- Front half of the bumper-like cover round a robot's base.
- Datum: centre plane x = 0, parting with the rear half y = 0, floor z = 0.
- Rear half: its wall ends at y = 0, with a lip 2.5 mm long from z = 50 to 132.
- Deck above: its edge runs from z = 140 at y = 0 to 126 at the nose; half width 170, nose at y = 187.
- Chassis underside at z = 55, with M3 threads at (±127, 124) and (±78, 169).
- Distance sensors look out at z = 65 through (±16, 193), (±59, 189) and (±109, 168).
- Drop sensors at (0, 179, 110) and (±107, 141, 110) look forward, 14° down.
- Castors sweep a 39 mm radius round (±78, 133).
- Drive wheels: 130 mm in diameter, axle at y = 45, z = 65; tyres out to x = ±145, hubs to ±162.
- Skid under the chassis at x = ±43: its legs reach y = 181, its toes y = 194 below z = 29.
- Bumps: a 16 kg robot at up to 1 m/s.
- Room: x ±180, y to 205, z from 15.
- Wiped daily; 2,000 a year.

This piece takes the knocks: up to 16 × 1²/2 = 8 J if the robot fails to stop. PC-ABS is tougher than plain ABS, and 2.5 mm of wall can give a little. The blow is to be tested.

It is injection moulded, in a mould that opens along the robot. The sensor openings are therefore all cut in that direction: six of 14 x 7 mm and three of 13 x 13 mm, without slides.

The wall bulges to 175 mm half width and curls in below, which hides the wheels. The opening underneath has squarer front corners than the skirt, to leave the castors their sweep.

Four lugs, 2.2 mm thick, lie under the chassis. Their screw slots open rearward, so the skirt slides on over loosened screws. A rebate at the parting takes the rear half's lip and hides the seam. The gate sits on the lower edge, out of sight, where a 10 mm drill removes it.

The part in build123d (millimetres):

```python
"""Front skirt."""

import math
from collections import namedtuple
from functools import cache
from build123d import *

WALL = 2.5  # moulded shells
CORNER_R = WALL / 2
DRAFT = 2.0  # at the parting of half shells
SEAM = 0.2
OVERRUN = 3  # a half body reaches this far past its parting
LAP, LAP_INSET, LAP_PLAY = 2.5, 1.35, 0.15  # a rear half's lip lies in a rebate of the front half
SKIRT_LAP = (50, 132)
SIDES = (-1, 1)
Row = namedtuple("Row", "z half mid rear front n_rear n_front egg rise sag droop", defaults=(0, 0, 0, 0))
BASE_HALF, TAIL, NOSE = 175, 255, 195
SKIRT_TOP, SKIRT_TOP_TAIL, SKIRT_TOP_NOSE, SEAM_PAST = 140, 133, 124.5, 15  # the seam's heights amidships, and SEAM_PAST beyond tail and nose
EGG = ((1, 0), (1, 0.12), (0.66, 0.74), (0.3, 1), (0, 1))
SKIRT = (
    Row(15.5, 148, 0, 231, 170, 2.5, 2.7, 0.15, 7),
    Row(17.5, 159, 0, 241, 180, 2.5, 2.7, 0.15, 7),
    Row(22, 168, 0, 248.5, 188, 2.5, 2.7, 0.15, 6.5),
    Row(33, 173, 0, 253, 193, 2.5, 2.7, 0.15, 5.5),
    Row(55, 174.5, 0, TAIL, NOSE, 2.5, 2.7, 0.2, 3),
    Row(80, BASE_HALF, 0, TAIL, NOSE, 2.5, 2.7, 0.33, 1),
    Row(112, 173.5, 0, 254, 191.5, 2.5, 2.7, 0.54, -0.5),
    Row(140, 170, 0, 252, 185, 2.5, 2.7, 0.83, -1.5),
    Row(154, 167.5, 0, 250.5, 181.5, 2.5, 2.7, 0.98, -1.5),
)


def polar(r, degrees):
    return r * math.cos(math.radians(degrees)), r * math.sin(math.radians(degrees))


def both(*points):
    """Each point and its mirror image across the robot."""
    return [(s * p[0], *p[1:]) for p in points for s in SIDES]


CHASSIS_UNDER = 55
CHASSIS_TOP = 58
SKIRT_LUGS = {-1: both((130, -100, 60), (24, -233, 22)), 1: both((127, 124, 60), (78, 169, 8))}  # its screw, and how far it reaches outward
LUG, LUG_IN, LUG_TIP, LUG_SEAT, LUG_EDGE_R = 2.2, 8, 6, 4, 0.8
SKIRT_OPENING = Row(0, 164, 0, 241, 186, 2.5, 3, 0.25)  # its front corners clear the castors at every swivel and swing
GATE_NOTCH_D, GATE_NOTCH_OFF = 10, 2.5  # each skirt is gated on the edge of its lower lip, and the gate is drilled away
GATE_NOTCHES = {-1: (0, GATE_NOTCH_OFF - SKIRT_OPENING.rear), 1: (0, SKIRT_OPENING.front - GATE_NOTCH_OFF)}
RANGERS = [(s * x, y, -s * yaw) for s in SIDES for x, y, yaw in ((16, 183.5, 2), (57, 179, 12), (104, 160, 33))[::s]]  # x, y, heading; each stands square behind a port of its own
RANGER_NOSE = 7.5
RANGER_EYE = 7
RANGER_PORT, DROP_PORT = (7, 3.5, 3), (6.5, 6.5, 5)  # half width, half height, corner
DROP_BRACKETS = [(-107, 130, 0), (0, 168, 0), (107, 130, 0)]
DROP_DIP = 14
DROP_ALONG = 52
DROP_T = 3


def tan(degrees):
    return math.tan(math.radians(degrees))


def middle(poles):
    """The middle of the curve with these five poles."""
    return (poles[0] + poles[4] + (poles[1] + poles[3]) * 4 + poles[2] * 6) / 16


def quarter(row, side, lean, past):
    """Five poles of a row's right rear (-1) or right front (1) quarter, from its widest line to its end."""
    depth, n, egg, rise = (row.front, row.n_front, 0, row.rise - row.droop) if side > 0 else (row.rear, row.n_rear, row.egg, row.rise)
    corner = 2 ** (-1 / n)
    handle = 2.1 * corner - 1.07
    shoulder = (16 * corner - 5 - 4 * handle) / 6
    shares = [(u + (eu - u) * egg, r + (er - r) * egg) for (u, r), (eu, er) in zip(((1, 0), (1, handle), (shoulder, shoulder), (handle, 1), (0, 1)), EGG)]
    squares = (1, 1, (16 * middle([u for u, _ in shares]) ** 2 - 5) / 6, 0, 0)
    along = [r * (depth + past) - past for _, r in shares]
    return [Vector(u * (row.half - lean * d), row.mid + side * d, row.z + rise * d / 100 + row.sag * q * (row.half / 100) ** 2) for (u, _), d, q in zip(shares, along, squares)]


def slopes(net, spans):
    """How each pole runs on from row to row, so that the skin never overshoots a row."""
    rates = [[(q - p) / h for p, q in zip(a, b)] for a, b, h in zip(net, net[1:], spans)]
    between = [[Vector(*(2 * u * v / (u + v) if u * v > 1e-12 else 0 for u, v in zip(p, q))) for p, q in zip(a, b)] for a, b in zip(rates, rates[1:])]
    return [rates[0], *between, rates[-1]]


def inward(poles, climb, inset):
    """The poles of a quarter, moved square to the skin."""
    across = (Vector(0, (poles[1] - poles[0]).Y), poles[4] - poles[0] + (poles[3] - poles[1]) * 2, poles[4] - poles[3])
    first, mid, last = (t.cross(c).normalized() * inset for t, c in zip(across, (climb[0], middle(climb), climb[4])))
    first = Vector(first.X, 0, first.Z)
    moves = [first, first + Vector(0, last.Y * (poles[1] - poles[0]).Y / (poles[4] - poles[0]).Y), Vector(), last + Vector(first.X * poles[3].X / poles[0].X, 0), last]
    moves[2] = (mid - middle(moves)) * (16 / 6)
    return [p + m for p, m in zip(poles, moves)]


def bands(rows, inset, side, lean, past):
    """The pole grids of a quarter's skin, one between each two rows."""
    spans = [math.hypot(b.z - a.z, (b.half - a.half) / 2 + (b.rear - a.rear + b.front - a.front) / 4) for a, b in zip(rows, rows[1:])]
    net = [quarter(row, side, lean, past) for row in rows]
    if inset:
        net = [inward(poles, climb, -side * inset) for poles, climb in zip(net, slopes(net, spans))]
        for k in (0, -1):  # the end rows stay flat
            net[k] = [Vector(p.X, p.Y, net[k][0].Z + rows[k].rise * abs(p.Y - net[k][0].Y) / 100) for p in net[k]]
    climb = slopes(net, spans)
    return [[net[k], [p + c * (h / 3) for p, c in zip(net[k], climb[k])], [p - c * (h / 3) for p, c in zip(net[k + 1], climb[k + 1])], net[k + 1]] for k, h in enumerate(spans)]


@cache
def body(rows, inset=0.0, side=0):
    """A smooth solid through the rows, inset from their skin: whole, or its rear or front half with draft from the parting."""
    grids = bands(rows, inset, side, tan(DRAFT), OVERRUN) if side else bands(rows, inset, -1, 0, 0) + bands(rows, inset, 1, 0, 0)
    grids += [[[Vector(-p.X, p.Y, p.Z) for p in line] for line in grid] for grid in grids]
    each = len(rows) - 1
    rims = [[grid[0] for grid in grids[::each]], [grid[3] for grid in grids[each - 1::each]]]
    flats = [[Edge.make_bezier(*poles) for poles in rim] for rim in rims]
    if side:
        chords = [Edge.make_line(rim[0][0], rim[1][0]) for rim in rims]
        flats = [flats[0] + chords[:1], flats[1] + chords[1:], chords + [Edge.make_bezier(*(line[0] for line in grid)) for grid in grids]]
    return Solid(Shell([*map(Face.make_bezier_surface, grids), *(Face(Wire(edges)) for edges in flats)]))


def half_plan(row, side, grow=0.0):
    """The sketch of a row's rear or front half."""
    right = quarter(row._replace(half=row.half + grow, rear=row.rear + grow, front=row.front + grow), side, tan(DRAFT), 2 * OVERRUN)
    left = [Vector(-p.X, p.Y, p.Z) for p in right]
    return Face(Wire([Edge.make_bezier(*right), Edge.make_bezier(*left), Edge.make_line(left[0], right[0])]))


X, Y, Z = Vector(1, 0, 0), Vector(0, 1, 0), Vector(0, 0, 1)
CUT, KEEP = Mode.SUBTRACT, Mode.INTERSECT


def spot(u, v, across, at):
    """A point of a sketch that lies across an axis: (y, z) across X, (x, z) across Y, (x, y) across Z."""
    return Vector(at, u, v) if across.X else Vector(u, at, v) if across.Y else Vector(u, v, at)


def sketch(points, across=Z, at=0.0):
    """A closed outline; a third number rounds that corner."""
    runs = []
    for k, point in enumerate(points):
        before, here, after = (spot(*p[:2], across, at) for p in (points[k - 1], point, points[(k + 1) % len(points)]))
        if len(point) > 2 and point[2]:
            a, b = (before - here).normalized(), (after - here).normalized()
            half = math.acos(a.dot(b)) / 2
            runs.append((here + a * (point[2] / math.tan(half)), here + (a + b).normalized() * (point[2] / math.sin(half) - point[2]), here + b * (point[2] / math.tan(half))))
        else:
            runs.append((here,))
    edges = []
    for k, run in enumerate(runs):
        edges += [Edge.make_line(runs[k - 1][-1], run[0]), *([Edge.make_three_point_arc(*run)] if len(run) > 1 else [])]
    return Face(Wire(edges))


def rect(u0, u1, v0, v1, r=0.0, grow=0.0):
    r = r and r + grow
    return [(u0 - grow, v0 - grow, r), (u1 + grow, v0 - grow, r), (u1 + grow, v1 + grow, r), (u0 - grow, v1 + grow, r)]


def about(u, v, half_u, half_v, r=0.0, grow=0.0):
    return rect(u - half_u, u + half_u, v - half_v, v + half_v, r, grow)


def circles(points, d, across=Z, at=0.0):
    return [Face(Wire.make_circle(d / 2, Plane(spot(u, v, across, at), z_dir=across))) for u, v in points]


def drafted(outline, across, start, end, degrees):
    """The two sketches of a drafted block; outline(grow) gives its points."""
    return [sketch(outline(0), across, start), sketch(outline(abs(end - start) * tan(degrees)), across, end)]


def seams(shape, chosen):
    """The edges along which the chosen faces meet the others."""
    ours, others = ({edge for face in shape.faces() if chosen(face) == side for edge in face.edges()} for side in (True, False))
    return shape.edges().filter_by(lambda edge: edge in ours and edge in others)


def seat(point, normal=Z, x_dir=None):
    return Plane(Vector(point), x_dir or (Y if abs(Vector(normal).X) > 0.9 else X), Vector(normal)).location


def seam_side(low, gap):
    """The side view of all that lies between the seam of skirt and deck and the height low."""
    rear, front = -TAIL - SEAM_PAST, NOSE + SEAM_PAST
    return sketch([(rear, low), (front, low), (front, SKIRT_TOP_NOSE + gap), (0, SKIRT_TOP + gap), (rear, SKIRT_TOP_TAIL + gap)], X, -200)


def half_space(side, mid, foot, top):
    """Sketches that bound a half shell: from its parting outward, between two heights."""
    return [sketch(rect(-200, 200, foot, top), Y, mid + side * far) for far in (SEAM / 2, 300)]


def lap(rows, side, heights, drop=0.0):
    """The core of a rear half's lip, or of the front half's rebate, which may come in higher by drop."""
    mid, play = rows[0].mid, LAP_PLAY * (side > 0)
    with BuildPart() as block:
        add(body(rows, LAP_INSET - play, 1))
        loft(drafted(lambda g: rect(-200, 200, heights[0] - drop, heights[1], 0, g + 3 * play), Y, mid + LAP + 2 * play, mid - SEAM / 2, DRAFT), ruled=True, mode=KEEP)
    return block.part


LAP_MODE = {-1: Mode.ADD, 1: CUT}


def on_chassis(stations):
    return [Pos(x, y, CHASSIS_TOP) * Rot(0, 0, heading) for x, y, heading in stations]


DROP_VIEW = Vector(0, *polar(1, -DROP_DIP))
DROP_SEAT = seat(Vector(0, *polar(DROP_ALONG, 90 - DROP_DIP)) + (Z - DROP_VIEW) * (DROP_T / 2), -DROP_VIEW)  # on the back of its bracket


def sensor_ports():
    """The middle and the size of each opening that a distance or drop sensor looks through."""
    rays = [Plane(place * DROP_SEAT) for place in on_chassis(DROP_BRACKETS)]
    return ([((place * Pos(0, RANGER_NOSE + 2.5, RANGER_EYE)).position, RANGER_PORT) for place in on_chassis(RANGERS)]
            + [(max((hit for hit, _ in body(SKIRT, 0, 1).find_intersection_points(Axis(ray.origin, ray.z_dir))), key=Y.dot), DROP_PORT) for ray in rays])


def skirt_moulding(side):
    with BuildPart() as room:
        add(body(SKIRT, WALL, side))
        for x, y, reach in SKIRT_LUGS[side]:  # lugs under the chassis
            inner, outer = x - math.copysign(LUG_IN, x), x + math.copysign(reach, x)
            stations = [(far, (far - LUG_SEAT) * tan(0.6)) for far in (-LUG_TIP, 130)]  # along, draft
            loft([sketch(rect(min(inner, outer) - g, max(inner, outer) + g, CHASSIS_UNDER - LUG - g, CHASSIS_UNDER + g, LUG_EDGE_R), Y, y + side * far) for far, g in stations], ruled=True, mode=CUT)
            extrude(sketch([(x - 1.9, y - side * 8), (x - 1.7, y + side * 2, 1.6), (x + 1.7, y + side * 2, 1.6), (x + 1.9, y - side * 8)], Z, CHASSIS_UNDER - LUG - 1), LUG + 2, dir=Z)
        fillet(seams(room, lambda face: face.geom_type == GeomType.BEZIER).filter_by(lambda edge: abs(edge.center().Z - CHASSIS_UNDER) < 2 * LUG), CORNER_R)
    with BuildPart() as piece:
        add(body(SKIRT, 0, side))
        loft(half_space(side, 0, 0, 200), mode=KEEP)
        extrude(seam_side(0, 0), 400, dir=X, mode=KEEP)
        add(lap(SKIRT, side, SKIRT_LAP), mode=LAP_MODE[side])
        add(room.part, mode=CUT)
        extrude(half_plan(SKIRT_OPENING, side), 46, dir=Z, mode=CUT)
        if side > 0:  # the distance and drop sensors look out here
            extrude([sketch(about(p.X, p.Z, *size), Y, p.Y - 10) for p, size in sensor_ports()], 20, dir=Y, mode=CUT)
    return piece.part


side = 1

with BuildPart() as piece:
    add(skirt_moulding(side))
    extrude(circles([GATE_NOTCHES[side]], GATE_NOTCH_D), CHASSIS_UNDER - 10, mode=CUT)

result = piece.part
```
